If the battery bay of a survey boat floods, this block must keep at least 1.5 litres of water out on each side of the packs; the boat takes one to port and one to starboard, 300 a year. Measured forward from the bulkhead it fixes to, outward from the centre line and up from the bay's floor, the battery tray reaches 63.5 mm out, and the hull's side, from 30.5 mm up, stands at about 185 by the bulkhead, 168 at 70 forward and 145 at 160 forward. Cables cross the bulkhead 175 out and 133 up, then loop over the packs from about 158 up, and bilge water must reach a drain in the floor 15 forward and 78 out.

Buoyancy here only has to fill odd space, so the block is closed-cell foam, sawn from a bevelled strip. Water can't soak into it, and at 35 g a litre it weighs about 63 g.

The inner face stands 66 mm from the centre line, 2.5 clear of the tray. The outer face follows the hull: 167 out at 70 forward, then in to 141 at 160. By the bulkhead it draws back to 150, which leaves the cables their way down.

The plan measures 14,400 mm², and at 126 high that makes 1.8 litres. Set 30.5 mm above the floor, the block lets water run to the drain and stays below the cable loops.

Top and bottom are alike, so the same block turned over fits the other side.

The model, in build123d:

```python
"""Side foam, as it lies to port: x forward from the bulkhead, y outward from the centre line, z from the block's mid-height, 93.5 above the bay's floor."""

from build123d import *

SIDE_FOAM = [(0, 66), (160, 66), (160, 141), (70, 167), (0, 150)]
SIDE_FOAM_H = 126


def outline(plane, corners, inset=0):
    """A polygon; a third number rounds that corner."""
    with BuildSketch(plane) as shape:
        with BuildLine():
            Polyline(*[c[:2] for c in corners], close=True)
        make_face()
        for x, y, *radius in corners:
            if radius:
                fillet(shape.vertices().sort_by_distance((x, y, 0))[0], radius[0])
        if inset:
            offset(amount=-inset, kind=Kind.INTERSECTION)
    return shape.sketch


with BuildPart() as block:
    extrude(outline(Plane.XY, SIDE_FOAM), amount=SIDE_FOAM_H / 2, both=True)

result = block.part
```
